Design the rear closure of an 80 mm joint motor, which also carries the driver board, cools its transistors and can be bolted to a host by eight M3 screws on a 74 mm circle from 22.5°. Taking the host's face as zero and the motor as up, the case ring seats at 5 mm with a 69.8 mm register, 1.2 mm deep; the 67 mm rotor starts at 3.8 mm, with a 9.2 mm screw head on the axis down to 0.2 mm; and four M2.5 x 22 screws on the 74 mm circle from 45° reach threads that begin at 22 mm. The 47 mm board's upper face lies at -2 mm, with M2 screws on a 40 mm circle from 45°, a cap with a 50 mm bore seats at -1.3 mm with M2 screws on a 57 mm circle at 45°, 135°, 225° and 325°, and leads in an 8 mm wide guide come in at 0°, down to 0.8 mm, bound for the board at x = 20 mm. Mounted by this end, it takes 11 N m and 800 N at 29.5 mm; 3,000 a year.

Everything here is a seat at some height round one axis, so the cover is turned from 6061-T6 and then milled on both faces. The rim is 5 mm thick, full depth for the M3 threads. Inside it the floor's upper face is at 1.5 mm, 2.3 mm under the rotor, and a 14 mm hole clears the screw head.

On the board side a recess up to 0.2 mm makes room for components and leaves 1.3 mm of aluminium over the transistors to take their heat. Four pads remain for the board to lie on. A 49.9 mm step centres the cap.

The case screw heads sit in notches 2.7 mm deep, which gives the 22 mm screws 2.7 mm of thread at the far end. The leads' trough goes down to 0.7 mm and ends over a slot 16 mm wide, where they drop to the board. Black anodising finishes it.

CAD program (build123d, mm):

```python
"""Rear cover."""

from math import cos, hypot, radians, sin
from build123d import *

CLEAR_D = {2: 2.2, 2.5: 2.7, 3: 3.2}
LEAD_IN = 0.3  # chamfer on spigots, seats and tapped mouths
EDGE = 0.2  # broken edges
CASE_D = 80
CASE_BORE = 68.2
REAR_T = 5
REGISTER_D, SPIGOT_PLAY, SPIGOT_H = 69.8, 0.1, 1
RIM_PCD = 74
MOUNT_M, MOUNTS, MOUNT_START = 3, 8, 22.5
CASE_M = 2.5
CASE_SCREWS = 4
CASE_START = 45
NOTCH_W, NOTCH_H = 5, 2.7
WAY_R = 38.4
WAY_W = 8.3
WAY_CORNER = 1.6
FAN_FROM = 19
FAN_CORNER = 2.5
WAY_FLOOR = 0.7
SLOT_FROM = 17.5
SLOT_TO = 28
SLOT_L = 16
REAR_FLOOR, REAR_HOLE_D = 1.5, 14
BOARD_GAP = 2
BOARD_M = 2
BOARD_PCD = 40
BOARD_START = 45
RECESS_D, RECESS_BORE, RECESS_H, PAD_D, PAD_BLEND = 47.6, 34, 2.2, 5, 2.2
CAP_D = 52
CAP_WALL = 1
CAP_SEAT_H = 1.3
CAP_PLAY = 0.1
CAP_FLANGE_D = 62
CAP_M = 2
CAP_PCD = 57
CAP_ANGLES = (45, 135, 225, 325)  # one screw stands 10 degrees off the square, so the cap fits one way only
CAP_BORE = CAP_D - 2 * CAP_WALL
UP = (0, 0, 1)


def polar(r, angle):
    return r * cos(radians(angle)), r * sin(radians(angle))


def profile(*corners):
    """The (radius, z) outline of a turned piece, from corners (diameter, z) or (diameter, z, chamfer)."""
    places, outline = [Vector(c[0] / 2, c[1]) for c in corners], []
    for k, corner in enumerate(corners):
        here, sides = places[k], (places[k - 1], places[(k + 1) % len(places)])
        outline += [here + (side - here).normalized() * corner[2] for side in sides] if len(corner) == 3 else [here]
    return [(p.X, p.Y) for p in outline]


def half_section(outline):
    with BuildSketch(Plane.XZ) as section:
        with BuildLine():
            Polyline(*outline, close=True)
        make_face()
    return section.sketch


def way_outline(width=WAY_W, corner=WAY_CORNER):
    """The trough for the leads, along +x out into the rim."""
    with BuildSketch() as way, Locations(((FAN_FROM + WAY_R) / 2, 0)):
        RectangleRounded(WAY_R - FAN_FROM, width, corner)
    return way.sketch


REAR_PROFILE = profile(
    (REAR_HOLE_D, RECESS_H - BOARD_GAP), (RECESS_BORE, RECESS_H - BOARD_GAP), (RECESS_BORE, -BOARD_GAP),
    (CAP_BORE - CAP_PLAY, -BOARD_GAP, LEAD_IN), (CAP_BORE - CAP_PLAY, -CAP_SEAT_H), (CAP_FLANGE_D, -CAP_SEAT_H, EDGE),
    (CAP_FLANGE_D, 0), (CASE_D, 0, LEAD_IN), (CASE_D, REAR_T, EDGE / 2), (REGISTER_D - SPIGOT_PLAY, REAR_T),
    (REGISTER_D - SPIGOT_PLAY, REAR_T + SPIGOT_H, LEAD_IN), (CASE_BORE, REAR_T + SPIGOT_H), (CASE_BORE, REAR_FLOOR), (REAR_HOLE_D, REAR_FLOOR, EDGE))
CAP_PLACES = [polar(CAP_PCD / 2, angle) for angle in CAP_ANGLES]


def recess_outline():
    """Room for the parts on the board's motor side, with four pads for the board to lie on."""
    with BuildSketch() as recess:
        Circle(RECESS_D / 2)
        with PolarLocations(BOARD_PCD / 2 + PAD_D / 2, 4, BOARD_START):
            SlotCenterToCenter(PAD_D, PAD_D, mode=Mode.SUBTRACT)
        fillet([v for v in recess.vertices() if hypot(v.X, v.Y) > RECESS_D / 2 - 0.01 and abs(v.Y) > 1], PAD_BLEND)
    return recess.sketch


def lead_slot():
    with BuildSketch() as slot, Locations(((SLOT_FROM + SLOT_TO) / 2, 0)):
        RectangleRounded(SLOT_TO - SLOT_FROM, SLOT_L, FAN_CORNER)
    return slot.sketch


with BuildPart() as cover:
    revolve(half_section(REAR_PROFILE), Axis.Z)
    # Notches for the heads of the case screws
    with BuildSketch(), PolarLocations((RIM_PCD + NOTCH_W) / 2, CASE_SCREWS, CASE_START):
        SlotCenterToCenter(NOTCH_W, NOTCH_W)
    extrude(amount=NOTCH_H, mode=Mode.SUBTRACT)
    with PolarLocations(RIM_PCD / 2, CASE_SCREWS, CASE_START):
        Hole(CLEAR_D[CASE_M] / 2)
    # Rear mounting threads
    with Locations(-Plane.XY), PolarLocations(RIM_PCD / 2, MOUNTS, MOUNT_START):
        CounterSinkHole(MOUNT_M / 2, MOUNT_M / 2 + LEAD_IN, counter_sink_angle=90)
    # Seats and threads for board and cap
    extrude(Pos(0, 0, -BOARD_GAP) * recess_outline(), RECESS_H, dir=UP, mode=Mode.SUBTRACT)
    with PolarLocations(BOARD_PCD / 2, 4, BOARD_START):
        Hole(BOARD_M / 2)
    with Locations(CAP_PLACES):
        Hole(CAP_M / 2)
    # The lead guide's duct lies in a trough, and ends over a slot to the board
    extrude(Pos(0, 0, WAY_FLOOR) * way_outline(), REAR_T + SPIGOT_H, dir=UP, mode=Mode.SUBTRACT)
    extrude(lead_slot(), REAR_FLOOR, dir=UP, mode=Mode.SUBTRACT)

result = cover.part
```
